- Covers the belt drive on the side of a robot's shoulder.
- Datum: the joint's axis on the gasket's outer face; x right, y up, seen from outside.
- Rim to match, as circles (x, y, radius) joined by tangents: (0, 0, 68), (−68, −97, 38 hollow), (−8, −141, 8), (110, −141, 8), (−162, −143, 278).
- M4 threads under the 0.8 mm gasket at (−36.5, 51.9), (41.8, 47.8), (89.1, −34.5), (113.4, −139.9), (−12, −139.7), (−29.4, −79.1).
- Large pulley at (0, 0), 62 mm across, 18.7 mm high; the screw head in its middle reaches 21.9 mm, over a 15 mm washer.
- Small pulley at (57.4, −110.3), 36 mm across, 18.7 mm high.
- Spray, dust and knocks; opened for belt changes.
- 300 a year.

A domed shell of this outline, 186 × 217 mm, suits a sand casting in A356 at 300 a year. Only the rim, the screw seats and the holes are machined; the outside is painted.

The wall is 4 mm and the dome 25 mm high, so the roof lies at 21 mm and clears the pulleys by 2.3 mm. The screw head at the joint's axis would touch it. A round boss there lifts the roof by 3.5 mm and leaves 2.6 mm over the head. A second boss stands over the small pulley.

The six M4 screws sit in scallops cut down to 8 mm above the rim. That keeps the heads inside the outline and allows short screws with sealing washers. Behind each scallop the casting is thickened to a solid post, so the screw presses straight down on the gasket.

Two seats need more than the dome gives. At (−12, −139.7) and (−29.4, −79.1) it leans in so fast that the seat alone would end 2.3 and 2.7 mm from the screw's axis, where the 7 mm head and its sealing washer need 3.5 mm. So each of these two has a round pad on the outside, from the rim up to the seat, which carries the seat out to 4.2 mm. The pad tapers from 8.8 to 8.4 mm across, so that it draws from the sand, and stays within the outline.

The model, in build123d:

```python
"""Shoulder belt cover."""

import math
from collections import namedtuple
from types import SimpleNamespace as Sizes
from build123d import *

UP = (0, 0, 1)
DOWN = (0, 0, -1)
LEAD = 0.5  # lead-in on seats and spigots
Thread = namedtuple("Thread", "pitch clear head high key")
M = {3: Thread(0.5, 3.4, 5.5, 3, 2.5), 4: Thread(0.7, 4.5, 7, 4, 3), 5: Thread(0.8, 5.5, 8.5, 5, 4), 6: Thread(1, 6.6, 10, 6, 5), 8: Thread(1.25, 9, 13, 8, 6),
     16: Thread(1.5, 17, 24, 16, 14)}
WASHER, SMALL_WASHER = {3: (9, 0.8), 4: (12, 1), 5: (15, 1.2)}, {3: (6, 0.5), 4: (9, 0.8), 5: (10, 1), 8: (16, 1.6)}  # ISO 7093; ISO 7092 for M3, else ISO 7089
Ring = namedtuple("Ring", "pcd count m length start", defaults=(0,))  # a circle of screws
CUP_32 = Sizes(size=32, series="high-torque", ratio=100, efficiency=0.7, rated=178, peak=400, od=110, wide=14, teeth_d=81.28, deep=23.8, boss=52, boss_high=3.2, bore=26, hub=31.4, hub_high=6.2, grams=(445, 178, 267))  # it bears 433; the drive limits it
CUP_25 = Sizes(size=25, series="high-torque", ratio=100, efficiency=0.7, rated=87, peak=204, od=85, wide=10, teeth_d=63.5, deep=21.8, boss=40, boss_high=3, bore=20, hub=25.1, hub_high=5.2, grams=(210, 84, 126))
CUP_17 = Sizes(size=17, series="standard", ratio=50, efficiency=0.7, rated=16, peak=34, od=60, wide=6.5, teeth_d=43.18, deep=21.4, boss=27.2, boss_high=3.6, bore=11, hub=18.8, hub_high=4.6, grams=(75, 30, 45))
ROLLER_35 = Sizes(d=35, od=95, wide=15, split=66, sink=4.4, outer=Ring(83, 8, 4, 20, 22.5), inner=Ring(45, 8, 4, 30, 22.5), seal=(55, 72, 7), static=22.3, grams=(230, 390))
ROLLER_20 = Sizes(d=20, od=70, wide=12, split=41.5, sink=3.3, outer=Ring(57, 6, 3, 16), inner=Ring(28, 6, 3, 25), seal=(35, 47, 5), static=8.35, grams=(85, 205))
BALL = {"685": (5, 11, 5), "686": (6, 13, 5), "688": (8, 16, 5), "6801": (12, 21, 5), "6900": (10, 22, 6), "6901": (12, 24, 6)}
J2 = Sizes(name="J2", gear=CUP_32, roller=ROLLER_35, gap=45.5, hub=43, rim=77, floor=10, far_floor=10, pilot=90.02, flange=114, flange_top=16, seat=13, sleeve_bore=84,
           bearing=(90, 115, 13), grip=0.06, seal=7, cap=4, port=36, clamp=4, clamp_boss=26.5, tail="6801", head="6901", keys=(4, 4), end=(5, 12), tail_end=(5, 12, WASHER[5]),
           spline_screws=Ring(100, 12, 5, 30, 15), cup_screws=Ring(40, 8, 8, 20), sleeve_screws=None)
J3 = Sizes(name="J3", gear=CUP_25, roller=ROLLER_35, gap=52.5, hub=50, rim=76, floor=9, far_floor=10, pilot=86, flange=102, flange_top=14, seat=12, sleeve_bore=65,
           bearing=(70, 86, 8), grip=0.05, seal=5, cap=4, port=27, clamp=3, clamp_boss=19.5, tail="688", head="6900", keys=(2, 3), end=(4, 10), tail_end=(5, 8, SMALL_WASHER[5]),
           spline_screws=Ring(75, 12, 4, 20), cup_screws=Ring(30, 8, 6, 16), sleeve_screws=Ring(94, 12, 4, 12, 15))
J5 = Sizes(name="J5", gear=CUP_17, roller=ROLLER_20, gap=34, hub=32, rim=49, floor=7, far_floor=8, pilot=64, flange=77, flange_top=11, seat=9, sleeve_bore=45,
           bearing=(50, 65, 7), grip=0.03, seal=4, cap=4.5, port=19, clamp=3, clamp_boss=13, tail="685", head="688", keys=(2, 2), end=(3, 8), tail_end=(3, 5, SMALL_WASHER[3]),
           spline_screws=Ring(54, 12, 3, 16), cup_screws=Ring(19, 6, 3, 12), sleeve_screws=Ring(70, 8, 3, 10, 22.5))
for joint in (J2, J3, J5):
    joint.top = joint.seat + joint.gear.wide  # the circular spline's outer face
    joint.web = joint.seat - joint.gear.deep  # where the flexspline bears on the hub
    joint.depth = joint.seal + joint.bearing[2]  # of the hub's bearing seat
    joint.far_seat = joint.roller.seal[2] + 0.3  # the depth of the far seal's seat
    joint.pulley = joint.top + BALL[joint.head][2] + 3


def belt_drive(pitch, width, small, large, teeth, angle):
    """A toothed belt on two pulleys. The motor stands at `angle` from the driven axis, as far off as the belt's length allows."""
    r1, r2, span = large * pitch / math.tau, small * pitch / math.tau, teeth * pitch / 2
    for _ in range(20):
        lean = math.asin((r1 - r2) / span)
        span = (teeth * pitch - r1 * (math.pi + 2 * lean) - r2 * (math.pi - 2 * lean)) / (2 * math.cos(lean))
    return Sizes(pitch=pitch, width=width, small=small, large=large, teeth=teeth, angle=angle, span=span, lean=lean, wide=width + 3,
                 u=span * math.cos(math.radians(angle)), v=span * math.sin(math.radians(angle)))


BELT_2 = belt_drive(5, 12, 20, 36, 78, -62.5)
SHOULDER_RIM = [(0, 0, 68), (-68, -97, -38), (-8, -141, 8), (110, -141, 8), (-162, -143, 278)]
SHOULDER_CROWN = [(4, 6, 50), (-90, -150, -126), (44, -138, 6), (102, -138, 6), (-162, -143, 268)]
SHOULDER_COVER = Sizes(rim=SHOULDER_RIM, crown=SHOULDER_CROWN, joint=J2, high=25, m=4, seat=8, length=16,
                       screws=[(-38, 54), (42, 48), (88, -35), (113, -140), (-13, -140), (-27, -78)], bosses=[(0, 0, 17), (BELT_2.u, BELT_2.v, 20)])
FORE_RIM = [(-22, 27, 22), (-8, -14, 36), (185, 943, 1000), (268, -46, 9), (268, 43, 9), (185, -945, 1000)]
FORE_CROWN = [(-15, 21, 14), (-4, -10, 26), (185, 957, 1000), (264, -34, 7), (264, 31, 7), (185, -959, 1000)]
SWELL = [(83, -34, 10), (260, -32, 12), (256, 24, 15), (255, -240, 277)]
FORE_COVER = Sizes(rim=FORE_RIM, crown=FORE_CROWN, joint=J5, high=25, m=3, seat=6, length=12,
                   screws=[(x, z) for x in (2, 86, 166, 260) for z in (-60, 60)], bosses=[])
DIMPLE, DIMPLE_SIZE, PIPS, PIP_R = (62, -7), (17, 12), [(91, 20), (119, 20)], 6
COVER_WALL = 4


def tangents(circles, inset=0.0):
    """The arcs (start, middle, end, radius) of an outline, anticlockwise, drawn `inset` inside itself."""
    normals, arcs = [], []
    for (x1, y1, r1), (x2, y2, r2) in zip(circles, circles[1:] + circles[:1]):
        normals.append(math.atan2(y2 - y1, x2 - x1) - math.acos((r1 - r2) / math.hypot(x2 - x1, y2 - y1)))
    for k, (x, y, r) in enumerate(circles):
        a, turn = normals[k - 1], (normals[k] - normals[k - 1]) % math.tau - math.tau * (r < 0)
        radius = max(r - inset, 1.5) if r > 0 else r - inset
        back = (radius - r + inset) / math.cos(turn / 2) if r > 0 else 0
        x, y = x - back * math.cos(a + turn / 2), y - back * math.sin(a + turn / 2)
        arcs.append((*((x + radius * math.cos(t), y + radius * math.sin(t)) for t in (a, a + turn / 2, a + turn)), radius))
    return arcs


def outline(circles, inset=0.0):
    arcs, edges = tangents(circles, inset), []
    for (start, middle, end, _), following in zip(arcs, arcs[1:] + arcs[:1]):
        edges += [Edge.make_three_point_arc(start, middle, end), Edge.make_line(end, following[0])]
    return Wire(edges)


def curve(controls, count=7):
    """Even steps along a Bezier curve."""
    n = len(controls) - 1
    return [tuple(sum(math.comb(n, i) * t ** i * (1 - t) ** (n - i) * c[k] for i, c in enumerate(controls)) for k in range(len(controls[0])))
            for t in (s / (count - 1) for s in range(count))]


def slab(circles, levels, plane=Plane.XZ, ruled=True):
    """A loft of one outline through levels (height, inset). On the XZ plane heights run toward the near side."""
    return Solid.make_loft([plane.offset(high) * outline(circles, inset) for high, inset in levels], ruled)


def on_rim(circles, inset, points):
    """Points moved onto the line that runs `inset` inside an outline."""
    rim = outline(circles, inset)
    return [(round(p.X, 1), round(p.Y, 1)) for p in (rim.closest_points(Vertex(x, y, 0))[0] for x, y in points)]


def turned(profile, at=(0, 0, 0), way=UP):
    """A solid of revolution from (diameter, height) corners."""
    face = Face(Wire.make_polygon([(d / 2, 0, z) for d, z in profile]))
    return Solid.revolve(face, 360, Axis.Z).transform_shape(frame(at, way).reverse_transform)


def frame(at, way):
    """The plane at a point that looks along `way`."""
    return Plane(at, x_dir=(0, 0, 1) if way[0] and way[1] else (0, 1, 0) if way[0] else (1, 0, 0), z_dir=way)


def peg(at, way, d, long, end=None):
    return turned([(0, 0), (d, 0), (end or d, long), (0, long)], at, way)


Bore = namedtuple("Bore", "name at way d depth cored island over fit", defaults=(0, 0, 0, False))  # over: stock above the mouth
Holes = namedtuple("Holes", "name points way d depth m thread over flat", defaults=(0, 0, 0, False))


def cleared(name, points, way, m, depth):
    return Holes(name, points, way, M[m].clear, depth + 0.5)


def cutters(feature):
    """What a feature takes away."""
    f = feature
    if isinstance(f, Bore):
        mouth = [(f.d, -LEAD), (f.d + 2 * LEAD, 0)] if f.fit else [(f.d, 0)]
        above = [(mouth[-1][0], f.over)] if f.over else []
        return [turned([(f.island, -f.depth), (f.d, -f.depth), *mouth, *above, (f.island, f.over)], f.at, f.way)]
    thread = [(f.d, -f.thread), (f.m, -f.thread)] if f.m else []
    return [turned([(0, -f.depth - (0 if f.flat else 0.3 * f.d)), (f.d, -f.depth), *thread, (f.m or f.d, f.over + 0.2), (0, f.over + 0.2)], p, f.way) for p in f.points]


def machine(features):
    """Cuts the features from the part that is being built."""
    for feature in features:
        add(cutters(feature), mode=Mode.SUBTRACT, clean=False)


def cover_screws(cover):
    return on_rim(cover.rim, cover.m + 0.5, cover.screws)


BOSS_HIGH, SWELL_HIGH, DIMPLE_DEEP = 3.5, 4, 2.5


def dome(cover, wall=0.0, below=0.0):
    """From the rim's outline over to the crown's. With a wall: the room under it."""
    wires = []
    for high, blend, inset, drop in curve([(0, 0, 1, 0), (0.5, 0.045, 1, 0), (0.88, 0.1, 1.1, 0.9), (1, 1, 0.4, 1)], 8):
        circles = [tuple(a + (b - a) * blend for a, b in zip(p, q)) for p, q in zip(cover.rim, cover.crown)]
        wires.append(Plane.XY.offset(high * cover.high - drop * wall - below * (1 - high)) * outline(circles, inset * wall))
    return Solid.make_loft(wires)


def button(x, y, r, low, top, edge):
    return turned([(0, low), (2 * r + 1, low), (2 * r, top - edge), (2 * r - 0.8 * edge, top - 0.3 * edge), (2 * r - 2.4 * edge, top), (0, top)], (x, y, 0))


def dish(a, b, low, high):
    """An oval dimple."""
    return Solid.make_loft([Plane((*DIMPLE, z)) * Wire.make_ellipse(a - less, b - less) for z, less in ((low, 5), ((low + high) / 2, 1.5), (high, -1))])


def cover_cuts(cover, hand):
    points, m = [(x, hand * y) for x, y in cover_screws(cover)], cover.m
    return [cleared("screw holes", [(x, y, 0) for x, y in points], DOWN, m, cover.seat + 1),
            Holes("scallops", [(x, y, cover.seat) for x, y in points], UP, 2 * m + 2, 0, over=cover.high - cover.seat, flat=True)]


def handed(shape, hand):
    """hand: 1 for the near side, -1 for the far side"""
    return shape if hand > 0 else shape.mirror(Plane.XZ)


def cover_room(cover, hand):
    top, inner = cover.high, cover.high - COVER_WALL
    with BuildPart() as room:
        add(dome(cover, COVER_WALL, 0.5))
        add([peg((x, y, -1), UP, 4 * cover.m, top + 1, 4 * cover.m + 2) for x, y in cover_screws(cover)], mode=Mode.SUBTRACT)
        for x, y, r in cover.bosses:
            add(button(x, y, r - COVER_WALL, inner - 2, inner + BOSS_HIGH, 1.5))
        if cover is FORE_COVER:
            add(slab(SWELL, [(inner - 4, 5), (inner + SWELL_HIGH, 15)], Plane.XY))
            add(dish(DIMPLE_SIZE[0] + 3, DIMPLE_SIZE[1] + 3, inner - DIMPLE_DEEP, inner + 1), mode=Mode.SUBTRACT)
    return handed(room.part, hand)


def cover_skin(cover, hand):
    top = cover.high
    with BuildPart() as shell:
        add(dome(cover))
        for x, y, r in cover.bosses:
            add(button(x, y, r, top - 3, top + BOSS_HIGH, 2))
        if cover is FORE_COVER:
            add(slab(SWELL, curve([(top - 4, 0.5), (top + SWELL_HIGH - 1, 4), (top + SWELL_HIGH, 14)], 5), Plane.XY, False))
            add([button(x, y, PIP_R, top - 2, top + 2, 1.5) for x, y in PIPS])
            add(dish(*DIMPLE_SIZE, top - DIMPLE_DEEP, top + 0.5), mode=Mode.SUBTRACT)
    return handed(shell.part, hand)


cover = SHOULDER_COVER
hand = 1

with BuildPart() as part:
    add(cover_skin(cover, hand))
    add([peg((x, hand * y, 0), UP, 8.8, cover.seat + 1, 8.4) for x, y in cover_screws(cover)[4:]])  # pads that widen the last two seats, where the dome leans in; the scallops trim them
    add(cover_room(cover, hand), mode=Mode.SUBTRACT)
    machine(cover_cuts(cover, hand))

result = part.part
```
